This is the lower half and chassis of a palm-sized, self-running toy mouse. Datum: the floor under the middle of the rear axle; x sideways, y to the tail, z up, in mm.
- Upper shell: egg-shaped plan, 96 x 64; carries the nose (z 16.7 to 24.7), the eyes (z 29) and, at (±8.5, -62) and z 21.5, the whiskers, whose flange inside must be backed from this piece. Screws from below at (±8.5, -50.5) and (±14, 17.5).
- Wheels: 20 diameter, axle at z 10, x 24.6 to 30.8 each side.
- Gearbox: 48.2 wide, y -21.2 to 7.4, top at z 17.2, fitted from below; motor leads leave its top through a window 7.6 x 10.4 at (0, -14); screws at (±13.6, 5) and (±21, -19.2).
- Chin roller's fork: 7.1 x 5, at y -53.1, top at z 13.4.
- Circuit board: underside z 15.2, fixings at (±22, -27) and (±21.3, -42.1); USB-C socket and switch face down at (∓21.2, -35.2), and a lamp shines down at (16.2, -40.6).
- Cell: 31.5 x 20 x 6 at (-1.5, -33.5).
- A cat's 60 N on top. 100,000 a year; no side actions in the mould.

Upper shell, gearbox, fork, board and cell all fasten to this piece, and its mould may only open up and down. So every pocket opens one way: gearbox bay, wheel arches, screw wells and the fork's socket from below; board posts, cell pocket and ribs from above.

It's injection moulded in ABS with 1.8 mm walls and 0.5 to 1° of draft on most ribs and posts. The rim can't be level. Just under the nose it would cut the wheel arches, which reach z 21 with 1 mm round the tyre; just above them it would cut the nose, and higher up the eyes. It therefore climbs in an S from about 16 mm at the nose to 32 mm at the rump. A lip 0.75 mm thick and 1.2 mm high locates the upper shell.

The bay's roof rests on the gearbox and the socket's roof on the fork, so a cat's weight goes to the wheels and the chin roller in compression. Three board fixings are screw posts and the fourth is a plain pin. Together with a collar round the USB-C socket, it sets the board's place. The collar also takes sideways tugs that would otherwise load the socket's solder.

The model, in build123d:

```python
"""Lower shell."""

import math
from functools import cache
from build123d import *

NOSE_Y, RUMP_Y, HALF_WIDTH = -66, 30, 32.2
EGG = (0.08, 0.06, 0.26)  # how the plan narrows toward the nose and fills out at the rump
CROWN_Y, CROWN_Z = -12, 59
BROW, FLANK, RUMP = (2.5, 0.14), (2.1, 0.08), (1.9, 0.07)  # fullness and lean of the back's three profiles
BELLY_Z, TUB_HEIGHT = 5.2, 31
TUB_DRAFT = 2  # the flank leans in from the seam down, with no bulge below it
TUB_EDGE = (10.5, 3.4, 7)  # how far the belly's edge rolls in at chin, flank and rump
TUB_FULLNESS = (2.1, 7, 7)
SEAM_Z, SEAM_SLOPE = 15.6, 0.04  # the seam starts under the nose ...
SEAM_RISE, SEAM_MID, SEAM_RUN = 13, -24.5, 18  # ... and climbs in an S ahead of the wheel
CHIN_LINE = (0.3, 0.1)  # width and depth of the fine line down the chin
WALL, RIB, DRAFT = 1.8, 1, 1
LIP_INSET = 1.05
LIP_HEIGHT = 1.2
FLOOR_Z = BELLY_Z + WALL
INNER_PILOT = 1.35
SHELL_HOLE, INNER_HOLE = 2.3, 2
SHELL_BOSSES = [(8.5, -50.5, 28.5), (14, 17.5, 33)]  # x, y and the height at which the shells meet
BOSS_D, WELL_D, WELL_OUTSIDE, WELL_SOCKET, POST_D = 4.2, 4.3, 6.6, 1, 3.6
WHISKER_AT = (20.5, 0.12)
WHISKER_FLANGE, WHISKER_SEAT = (4.4, 7.6, 1.4), WALL + 0.1  # the plate inside that joins the three whiskers of a cheek, and its depth under the skin
WHEEL_D = 20
WHEEL_X = 24.6
ARCH_GAP = 1
AXLE_Z = WHEEL_D / 2
ROLLER_Y = -53.1
ROLLER_D = 8.6
ROLLER_Z = ROLLER_D / 2
CHEEK_X, CHEEK_THICK, CHEEK_R = 2.35, 1.2, 2.5
ROLLER_PIN_LENGTH = 2 * (CHEEK_X + CHEEK_THICK)
ROLLER_GAP, FORK_TOP, FORK_PLAY = 0.7, 13.4, 0.1
MODULE = 0.3
PINION_TEETH, WHEEL_TEETH, STEP_TEETH, AXLE_TEETH = 9, 36, 12, 36
COMPOUND_Y = -MODULE * (STEP_TEETH + AXLE_TEETH) / 2
MOTOR_Y = COMPOUND_Y - MODULE * (PINION_TEETH + WHEEL_TEETH) / 2
MOTOR_D = 12
GEAR_ROOM = (18.25, 22.9)
GEAR_ROOM_R = 6.1
CASE_WALL = 1.1
CASE_X, CASE_R = GEAR_ROOM[1] + 1.2, GEAR_ROOM_R + CASE_WALL
CASE_Y = (MOTOR_Y - MOTOR_D / 2 - 1.25, CASE_R + 0.2)
CASE_BOSS_X = 13.6
MOUNTS, MOUNT_SEAT = [(CASE_BOSS_X, 5), (21, -19.2)], (4, 1.3)  # the gearbox's screws; diameter of their seats, and the roof left under them
LEAD_WINDOW = (7.6, 10.4)
BAY_Z, BAY_PLAY = AXLE_Z + CASE_R, 0.2
CELL = (31.5, 20, 6)
CELL_AT = (-1.5, -33.5)
CELL_PAD = (24, 16, 1)
CELL_Z = FLOOR_Z + CELL_PAD[2]
BOARD_Z = 15.2
BOARD_SCREWS = [(22, -27), (-22, -27), (-21.3, -42.1)]  # one at each end of the USB socket
BOARD_PIN_AT = (21.3, -42.1)
BOARD_PIN = (1.5, 2.6)
BOARD_PIN_POST = 2.6
SWITCH_AT = (21.2, -35.2)
SWITCH_TRAVEL = 2
OPENING_PLAY = 0.5
CAP_NUB = (3, 2.6)
CAP_Z = 7.5
CAP_RECESS = (9, 5, 1)
USB_AT = (-21.2, -35.2)
USB_SHELL = (8.94, 3.16, 10)
COLLAR_Z, COLLAR_PLAY, COLLAR = 10.5, 0.15, (5.8, 11.6)  # takes a sideways tug on the charging cable
LAMP_AT, LAMP_HOLE = (16.2, -40.6), 1.6
SIDES = (1, -1)
AHEAD = Vector(0, -1, 0)


def seam(y):
    return SEAM_Z + SEAM_SLOPE * (y - NOSE_Y) + SEAM_RISE * (1 + math.tanh((y - SEAM_MID) / SEAM_RUN)) / 2


def waist(y):
    """The straight line under the seam's S, on which the back's sections stand."""
    return seam(NOSE_Y) + (seam(RUMP_Y) - seam(NOSE_Y)) * (y - NOSE_Y) / (RUMP_Y - NOSE_Y)


def back_point(turn, angle):
    """The back, at a turn round from the nose and an angle up from the waist, both in degrees."""
    rise = math.sin(math.radians(angle))
    brow, flank, rump = (math.sqrt(1 - max(rise, 0) ** fullness) * (1 - lean * rise) for fullness, lean in (BROW, FLANK, RUMP))
    front, rear = CROWN_Y + (NOSE_Y - CROWN_Y) * brow, CROWN_Y + (RUMP_Y - CROWN_Y) * rump
    along = -math.cos(math.radians(turn))
    egg = 1 + sum(share * (along * math.cos(math.radians(max(angle, 0)))) ** power for power, share in enumerate(EGG, 1))
    y = (front + rear + (rear - front) * along) / 2
    return Vector(HALF_WIDTH * flank * egg * math.sin(math.radians(turn)), y, waist(y) + (CROWN_Z - waist(y)) * rise)


@cache
def seam_point(turn):
    point = back_point(turn, 0)
    for _ in range(5):
        point = back_point(turn, math.degrees(math.asin((seam(point.Y) - waist(point.Y)) / (CROWN_Z - waist(point.Y)))))
    return point


def tub_point(turn, step):
    """The tub, at a turn round from the nose and a step from the belly (0) to above the seam (1)."""
    rim, z, ahead = seam_point(turn), BELLY_Z + TUB_HEIGHT * step**2, math.cos(math.radians(turn))
    edge, fullness = (side + (chin - rump) / 2 * ahead**3 + ((chin + rump) / 2 - side) * ahead**2 for chin, side, rump in (TUB_EDGE, TUB_FULLNESS))
    depth = max(rim.Z - z, 0) / (rim.Z - BELLY_Z)
    inset = (rim.Z - z) * math.tan(math.radians(TUB_DRAFT)) + edge * (1 - math.sqrt(max(1 - depth**fullness, 0)))
    return Vector(rim.X, rim.Y, z) - Vector(rim.X, rim.Y - CROWN_Y).normalized() * inset


def outward(surface, turn, level):
    here = surface(turn, level)
    return (surface(turn + 0.01, level) - surface(turn - 0.01, level)).cross(surface(turn, level + 0.001) - here).normalized()


def ring(points):
    return Wire([Edge.make_spline(points, periodic=True, parameters=list(range(len(points) + 1)))])


TURNS = range(-180, 180, 10)


def skin(surface, levels, wall):
    """A loft through rings of the surface, or of the room a wall inside it."""
    rings = [[surface(turn, level) - outward(surface, turn, level) * wall for turn in TURNS] for level in levels]
    for k in (0, -1):  # the first and the last ring lie flat
        rear, front = rings[k][0], rings[k][len(TURNS) // 2]
        rings[k] = [Vector(p.X, p.Y, rear.Z + (front.Z - rear.Z) * (p.Y - rear.Y) / (front.Y - rear.Y)) for p in rings[k]]
    return Solid.make_loft([ring(points) for points in rings])


@cache
def tub(wall=0):
    return skin(tub_point, [k / 16 for k in range(17)], wall)


@cache
def below_seam(lift):
    """All that lies under the seam, raised by lift."""
    line = [(y, seam(y) + lift) for y in range(-100, 65, 4)]
    with BuildPart() as below:
        with BuildSketch(Plane.YZ):
            with BuildLine():
                Spline(line)
                Polyline(line[-1], (line[-1][0], -30), (line[0][0], -30), line[0])
            make_face()
        extrude(amount=70, both=True)
    return below.part


def plan(inset, height=CROWN_Z):
    """The seam's outline seen from above, moved in by inset, as an upright prism."""
    ways = [(seam_point(turn + 0.01) - seam_point(turn - 0.01)).cross(Vector(0, 0, 1)).normalized() for turn in TURNS]
    points = [Vector(seam_point(turn).X, seam_point(turn).Y) - way * inset for turn, way in zip(TURNS, ways)]
    return Solid.extrude(Face(ring(points)), (0, 0, height))


def handed(plane, side):
    """The plane itself on the left (1), its counterpart on the right (-1)."""
    flip = lambda v: Vector(v.X * side, v.Y, v.Z)
    return Plane(flip(plane.origin), flip(plane.x_dir) * side, flip(plane.z_dir))


def on_back(place, side=1):
    """The plane that touches the back at a place: z points out, y up the skin."""
    turn, angle = place[0], math.degrees(math.asin(place[1]))
    out = outward(back_point, turn, angle)
    return handed(Plane(back_point(turn, angle), Vector(0, 0, 1).cross(out), out), side)


def block(xs, ys, z0, z1, corner=0, lean=DRAFT):
    """A block that has its full size at z0 and narrows with draft toward z1."""
    base = Plane((sum(xs) / 2, sum(ys) / 2, z0), (1, 0, 0), (0, 0, z1 - z0))
    size = abs(xs[1] - xs[0]), abs(ys[1] - ys[0])
    with BuildPart() as part:
        with BuildSketch(base):
            RectangleRounded(*size, corner) if corner else Rectangle(*size)
        extrude(amount=abs(z1 - z0))
        if lean:
            draft(part.faces().filter_by(Axis.Z, reverse=True), base, lean)
    return part.part


def about(middle, size):
    return middle - size / 2, middle + size / 2


def post(x, y, tip, root, d, lean=DRAFT):
    """An upright post that is d across at its tip and grows with draft toward its root."""
    length = abs(root - tip)
    return Solid.make_cone(d / 2, d / 2 + length * math.tan(math.radians(lean)), length, Plane((x, y, tip), z_dir=(0, 0, root - tip)))


def bore(x, y, z0, z1, d):
    return Solid.make_cylinder(d / 2, abs(z1 - z0), Plane((x, y, min(z0, z1))))


def turned(*profile):
    """A solid of revolution about z from (radius, z) corners."""
    with BuildPart() as part:
        with BuildSketch(Plane.XZ):
            Polygon(*profile, align=None)
        revolve(axis=Axis.Z)
    return part.part


def pilot(x, y, mouth, floor, d, lean=0):
    """A blind hole with a lead-in."""
    deep, r = floor - mouth, d / 2
    way, end = math.copysign(1, deep), r - abs(deep) * math.tan(math.radians(lean))
    return turned((0, -way * 0.1), (r + 0.3, -way * 0.1), (r, way * 0.2), (end, deep), (0, deep)).moved(Location((x, y, mouth)))


def peg(d, length):
    """A locating pin with a lead-in, standing on z = 0."""
    return turned((0, 0), (d / 2, 0), (d / 2, length - 0.3), (d / 2 - 0.3, length), (0, length))


def on(side, xs):
    return tuple(side * x for x in xs)


def arch(y, z, radius, xs):
    """A round-topped opening across the mouse whose legs spread toward the floor."""
    spread = math.radians(4)
    foot = radius / math.cos(spread) + (z + 1) * math.tan(spread)
    shoulders = [(y + way * radius * math.cos(spread), z + radius * math.sin(spread)) for way in SIDES]
    with BuildPart() as part:
        with BuildSketch(Plane.YZ.offset(min(xs) - 1)):
            with BuildLine():
                ThreePointArc(shoulders[0], (y, z + radius), shoulders[1])
                Polyline(shoulders[1], (y - foot, -1), (y + foot, -1), shoulders[0])
            make_face()
        extrude(amount=abs(xs[1] - xs[0]) + 2)
        add(block(xs, about(y, 4 * radius), 0, z + radius + 1), mode=Mode.INTERSECT)
    return part.part


def bay(wall):
    """The pocket in the belly that takes the gearbox, or its outside."""
    more = BAY_PLAY + AXLE_Z * math.tan(math.radians(DRAFT)) + wall
    return block((-CASE_X - more, CASE_X + more), (CASE_Y[0] - more, CASE_Y[1] + more), 0, BAY_Z + wall, 1.5 + wall)


def roller_pocket(wall=0):
    return arch(ROLLER_Y, ROLLER_Z, ROLLER_D / 2 + ROLLER_GAP + wall, about(0, 2 * (CHEEK_X + wall) + 0.15))


def fork_block(more, z):
    """The fork from the pin's axis to a height, or the socket in the belly that takes it."""
    return block(about(0, ROLLER_PIN_LENGTH + 2 * more), about(ROLLER_Y, 2 * (CHEEK_R + more)), ROLLER_Z, z)


def usb_opening(more, z0, z1, lean=DRAFT):
    return block(about(USB_AT[0], USB_SHELL[1] + 2 * more), about(USB_AT[1], USB_SHELL[0] + 2 * more), z0, z1, 1.3 + more, lean)


def whisker_stop():
    """How far forward and how high the rib stands that backs the whiskers' flange."""
    plane, x = on_back(WHISKER_AT).offset(-WHISKER_SEAT - WHISKER_FLANGE[2] - 0.1), SHELL_BOSSES[0][0] + RIB / 2
    z = on_back(WHISKER_AT).origin.Z + 1
    return Axis((x, 0, z), AHEAD).intersect(plane).Y, z


def chin_line():
    levels = [k / 16 for k in range(1, 11)]
    inner, outer = ([tub_point(0, s) + outward(tub_point, 0, s) * out for s in levels] for out in (-CHIN_LINE[1], 1))
    edges = [Edge.make_spline(inner), Edge.make_line(inner[-1], outer[-1]), Edge.make_spline(outer), Edge.make_line(outer[0], inner[0])]
    return Solid.extrude(Face(Wire(edges)), (CHIN_LINE[0], 0, 0)).moved(Location((-CHIN_LINE[0] / 2, 0, 0)))


@cache
def lower_skin():
    """The outside of the lower shell, with all pockets that open downward."""
    with BuildPart() as outside:
        add(tub())
        add(chin_line(), mode=Mode.SUBTRACT)
        add([roller_pocket(), fork_block(FORK_PLAY, FORK_TOP)], mode=Mode.SUBTRACT)
        add(block(about(0, ROLLER_PIN_LENGTH + 2.2), about(ROLLER_Y, 2 * CHEEK_R + 2.2), BELLY_Z - 0.4, BELLY_Z + 0.8, lean=45), mode=Mode.SUBTRACT)  # lead-in for the fork
        add(bay(0), mode=Mode.SUBTRACT)
        for side in SIDES:
            add(arch(0, AXLE_Z, WHEEL_D / 2 + ARCH_GAP, on(side, (WHEEL_X - 0.9, 40))), mode=Mode.SUBTRACT)
            for x, y, z in SHELL_BOSSES:
                add(post(side * x, y, z - WALL, 0, WELL_D), mode=Mode.SUBTRACT)
        add(block(about(SWITCH_AT[0], CAP_RECESS[1]), about(SWITCH_AT[1], CAP_RECESS[0]), BELLY_Z - 0.2, BELLY_Z + CAP_RECESS[2], 1.5, 5), mode=Mode.SUBTRACT)
    return outside.part


@cache
def lower_room():
    """The hollow of the lower shell, less its housings, wells, posts and ribs"""
    cell_x, cell_y = about(CELL_AT[0], CELL[0] + 1), about(CELL_AT[1], CELL[1] + 1)
    with BuildPart() as room:
        add(tub(WALL))
        add(bay(WALL), mode=Mode.SUBTRACT)
        add([roller_pocket(CHEEK_THICK), fork_block(FORK_PLAY + WALL, FORK_TOP + MOUNT_SEAT[1])], mode=Mode.SUBTRACT)
        for side in SIDES:
            add(arch(0, AXLE_Z, WHEEL_D / 2 + ARCH_GAP + WALL, on(side, (WHEEL_X - 0.9 - WALL, 40))), mode=Mode.SUBTRACT)
            for x, y, z in SHELL_BOSSES:
                add(post(side * x, y, z + WELL_SOCKET, BELLY_Z, WELL_OUTSIDE), mode=Mode.SUBTRACT)
                add(post(side * x, y, z, z + WELL_SOCKET + 0.1, BOSS_D + 0.3, 10))  # takes the upper shell's boss
            add([post(side * x, y, BAY_Z + MOUNT_SEAT[1], BAY_Z + WALL + 0.5, MOUNT_SEAT[0]) for x, y in MOUNTS])
            x, y, _ = SHELL_BOSSES[0]
            add(block(about(side * x, RIB + 0.2), (y + 2.8, cell_y[0]), BELLY_Z, BOARD_Z, lean=0.6), mode=Mode.SUBTRACT)  # stops the cell, carries the board
            front, top = whisker_stop()
            add(block(about(side * x, RIB + 0.35), (front - 0.15, y - 2.8), BELLY_Z, top, lean=0.5), mode=Mode.SUBTRACT)  # traps the whiskers' flange against the face
        add(block(about(USB_AT[0], COLLAR[0]), about(USB_AT[1], COLLAR[1]), BELLY_Z, COLLAR_Z, 1), mode=Mode.SUBTRACT)
        add(usb_opening(COLLAR_PLAY + 0.5, COLLAR_Z + 0.1, COLLAR_Z - 0.5, 45))  # lead-in for the socket
        for x, y in BOARD_SCREWS[:2]:
            add(block(about(x, RIB + 0.2), (y + 1.2, CASE_Y[0] - 1), BELLY_Z, BOARD_Z, lean=0.6), mode=Mode.SUBTRACT)  # ties the post to the bay
        for x, y in BOARD_SCREWS:
            add(post(x, y, BOARD_Z, BELLY_Z, POST_D), mode=Mode.SUBTRACT)
            add(pilot(x, y, BOARD_Z, FLOOR_Z, INNER_PILOT))
        add(post(*BOARD_PIN_AT, BOARD_Z, BELLY_Z, BOARD_PIN_POST), mode=Mode.SUBTRACT)
        add(peg(*BOARD_PIN).moved(Location((*BOARD_PIN_AT, BOARD_Z))), mode=Mode.SUBTRACT)
        add(block((cell_x[0] - RIB - 0.2, cell_x[0]), about(CELL_AT[1], 10), BELLY_Z, CELL_Z + 3, lean=0.6), mode=Mode.SUBTRACT)  # ends of the cell's pocket
        add(block((cell_x[1], cell_x[1] + RIB + 0.2), about(CELL_AT[1], 7), BELLY_Z, CELL_Z + 3, lean=0.6), mode=Mode.SUBTRACT)
        add(block(about(SWITCH_AT[0], CAP_RECESS[1] + 2.6), about(SWITCH_AT[1], CAP_RECESS[0] + 2.6), BELLY_Z, CAP_Z, 2, 5), mode=Mode.SUBTRACT)
    return room.part


@cache
def lower_holes():
    """The openings through floor, wells and bay"""
    holes = [bore(side * x, y, z - WALL - 1, z + 0.5, SHELL_HOLE) for side in SIDES for x, y, z in SHELL_BOSSES]
    holes += [bore(side * x, y, BAY_Z - 1, BAY_Z + WALL + 1, INNER_HOLE) for side in SIDES for x, y in MOUNTS]
    holes.append(bore(0, ROLLER_Y, FORK_TOP - 1, FORK_TOP + WALL, INNER_HOLE))
    holes.append(block(about(0, LEAD_WINDOW[0]), about(MOTOR_Y, LEAD_WINDOW[1] + 1), BAY_Z - 1, BAY_Z + WALL + 1, 1))
    holes.append(block(about(SWITCH_AT[0], CAP_NUB[1] + 2 * OPENING_PLAY), about(SWITCH_AT[1], CAP_NUB[0] + SWITCH_TRAVEL + 2 * OPENING_PLAY), BELLY_Z, CAP_Z + 0.5, 0.4))
    holes.append(usb_opening(COLLAR_PLAY + 0.1, BELLY_Z - 1, COLLAR_Z))
    holes.append(post(*LAMP_AT, FLOOR_Z + 2, BELLY_Z - 1, LAMP_HOLE))
    return holes


@cache
def above_rim():
    """All that lies over the lower shell's rim and lip."""
    with BuildPart() as above:
        add(block(about(0, 120), (-92, 56), 0, CROWN_Z - 1, lean=0))
        add(below_seam(0), mode=Mode.SUBTRACT)
        add((plan(LIP_INSET) & below_seam(LIP_HEIGHT)), mode=Mode.SUBTRACT)
        add(plan(WALL + 1, seam(RUMP_Y) + 2), mode=Mode.SUBTRACT)
    return above.part


with BuildPart() as shell:
    add(lower_skin())
    add(lower_room(), mode=Mode.SUBTRACT)
    add(above_rim(), mode=Mode.SUBTRACT)
    add(lower_holes(), mode=Mode.SUBTRACT)

result = shell.part
```
